Three circuit boards must slide into a sealed tube as one unit fixed to an end cap. z runs along the tube from its middle, x across, y up.

- Tube bore: 95.25 mm.
- Cap: flat floor at z 157.4 with M3 threads at (±23, 20) and (±23, −5), and a vent in the centre. An 85 mm recess surrounds the floor from z 145.9.
- Boards, long side along z: 80 × 64 mm at z 104 and z −75, 94 × 64 at z 14.5. Holes lie 4.5 mm inside the edges. Undersides at y −14, on 8 mm press-in standoffs for 4.2 mm holes.
- The two smaller boards shed heat downward through soft pads.
- Another board stands across the tube at z −138.
- Boards and leads weigh about 0.2 kg.
- 40 a year.

Heat from the two smaller boards has to reach the cap, so one aluminium sheet serves as shelf and heat path. I laser-cut 2.28 mm 5052, which bends without cracking, and fold up an end wall that lies flat on the cap's floor.

The deck is 68 mm wide, with 10 mm lips bent down to stiffen it. The lips' lower corners clear the bore by about 2.5 mm. They stop short of the cap's recess because they would not enter it. From z 146 the deck and wall narrow to 56 mm.

Unbroken lips would spoil the standoff holes. Their bends begin 29.3 mm from the centreline, and all twelve holes, centred at 27.5 mm, reach 29.6 mm: folding would pull them out of round, and the standoffs would not seat. So each lip is split into three lengths, z −104 to −46, −22 to 51 and 75 to 133, with relief slits inside their ends, 2.5 mm wide and cut 1 mm past the start of the bend. Between and beyond them the deck stays flat at its full 68 mm, and keeps that width to z 146. Every hole's centre lies at least 6 mm from an edge or a bend, and the flat corners enter the cap's recess with 2 mm to spare.

The tray hangs from that fold. Loaded, it weighs about 3.3 N with its centre some 135 mm out: 0.45 N m on 56 × 2.28² / 6 = 48.5 mm³ is 9 MPa. The flat stretches without lips let the free end sag by about 1 mm, which the gap to the bore allows.

A 12 mm hole in the wall keeps the vent open. The free end stops at z −117, 21 mm from the crosswise board.

CAD program (CadQuery, mm):

```python
"""Tray."""

import math

import cadquery as cq

CLEAR = {2.5: 2.9, 3: 3.4, 4: 4.5, 5: 5.5, 6: 6.6, 8: 9}
WIDTH = 384
PLATE_T = 12.7
INNER = WIDTH / 2 - PLATE_T
FOOT_T = 7.94
CAN_CAP_T = 9.5
CAN_FLOOR = -4.5
CAN_HALF = INNER - FOOT_T - CAN_CAP_T
TRAY_SCREWS = [(-23, 20), (23, 20), (-23, -5), (23, -5)]
TRAY_T, TRAY_R, TRAY_DECK, TRAY_W, TRAY_END, TRAY_LIP, TRAY_NECK = 2.28, 2.4, -22, 68, -117, 10, 146  # underside of the deck
TRAY_LIPS, TRAY_SLIT_W, TRAY_SLIT_PAST = [(-104, -46), (-22, 51), (75, 133)], 2.5, 1  # clear of the standoff holes; relief slits inside both ends, cut past the bend's start
TRAY_WALL, TRAY_WALL_W, TRAY_WALL_TOP, TRAY_WALL_CORNER, TRAY_VENT_D = CAN_HALF + CAN_FLOOR, 56, 27, 5, 12
BOARD_INSET = 4.5
CLINCH_D = 4.2
DRIVER_BOARD, DRIVER_Z = (80, 64), (104, -75)
CONTROL_BOARD, CONTROL_Z = (94, 64), 14.5


def grid(width, height):
    return [(sx * width / 2, sy * height / 2) for sx in (-1, 1) for sy in (-1, 1)]


board_holes = lambda size: grid(size[0] - 2 * BOARD_INSET, size[1] - 2 * BOARD_INSET)
CAN_BOARDS = [(DRIVER_BOARD, DRIVER_Z[0]), (DRIVER_BOARD, DRIVER_Z[1]), (CONTROL_BOARD, CONTROL_Z)]
TRAY_STANDOFFS = [(x, z + dz) for size, z in CAN_BOARDS for dz, x in board_holes(size)]

outer = TRAY_R + TRAY_T
half, top, start = TRAY_W / 2 - outer, TRAY_DECK + TRAY_T, TRAY_WALL - outer
mid_outer, mid_inner = outer * math.sqrt(0.5), TRAY_R * math.sqrt(0.5)  # middles of the bends' arcs

# deck
slit, side = half - TRAY_SLIT_PAST, [(TRAY_W / 2, TRAY_END)]
for low, high in TRAY_LIPS:
    side += [(TRAY_W / 2, low), (slit, low), (slit, low + TRAY_SLIT_W), (half, low + TRAY_SLIT_W),
             (half, high - TRAY_SLIT_W), (slit, high - TRAY_SLIT_W), (slit, high), (TRAY_W / 2, high)]
side += [(TRAY_W / 2, TRAY_NECK), (TRAY_WALL_W / 2, TRAY_NECK), (TRAY_WALL_W / 2, start)]
deck = [*side, *[(-x, z) for x, z in side[::-1]]]
tray = cq.Workplane("XZ", origin=(0, top, 0)).polyline(deck).close().extrude(TRAY_T)

# end wall with its bend
bend_y = top + TRAY_R
wall = (
    cq.Workplane("YZ")
    .moveTo(TRAY_DECK, start)
    .threePointArc((bend_y - mid_outer, start + mid_outer), (bend_y, TRAY_WALL))
    .lineTo(TRAY_WALL_TOP, TRAY_WALL)
    .lineTo(TRAY_WALL_TOP, TRAY_WALL - TRAY_T)
    .lineTo(bend_y, TRAY_WALL - TRAY_T)
    .threePointArc((bend_y - mid_inner, start + mid_inner), (top, start))
    .close()
    .extrude(TRAY_WALL_W / 2, both=True)
    .edges("|Z and >Y")
    .fillet(TRAY_WALL_CORNER)
)
tray = tray.union(wall)

# side lips with their bends
bend_y = top - outer
for low, high in TRAY_LIPS:
    lip = (
        cq.Workplane("XY", origin=(0, 0, low + TRAY_SLIT_W))
        .moveTo(half, top)
        .threePointArc((half + mid_outer, bend_y + mid_outer), (half + outer, bend_y))
        .lineTo(half + outer, top - TRAY_LIP)
        .lineTo(half + TRAY_R, top - TRAY_LIP)
        .lineTo(half + TRAY_R, bend_y)
        .threePointArc((half + mid_inner, bend_y + mid_inner), (half, top - TRAY_T))
        .close()
        .extrude(high - low - 2 * TRAY_SLIT_W)
    )
    tray = tray.union(lip).union(lip.mirror("YZ"))

# screw holes, vent and standoff holes
wall_plane = cq.Workplane("XY", origin=(0, 0, TRAY_WALL))
tray = (
    tray.copyWorkplane(wall_plane)
    .pushPoints(TRAY_SCREWS)
    .hole(CLEAR[3], 5)
    .copyWorkplane(wall_plane)
    .pushPoints([(0, 0)])
    .hole(TRAY_VENT_D, 5)
    .copyWorkplane(cq.Workplane("XZ", origin=(0, top, 0)))
    .pushPoints(TRAY_STANDOFFS)
    .circle(CLINCH_D / 2)
    .cutBlind(TRAY_T)
)

result = tray
```
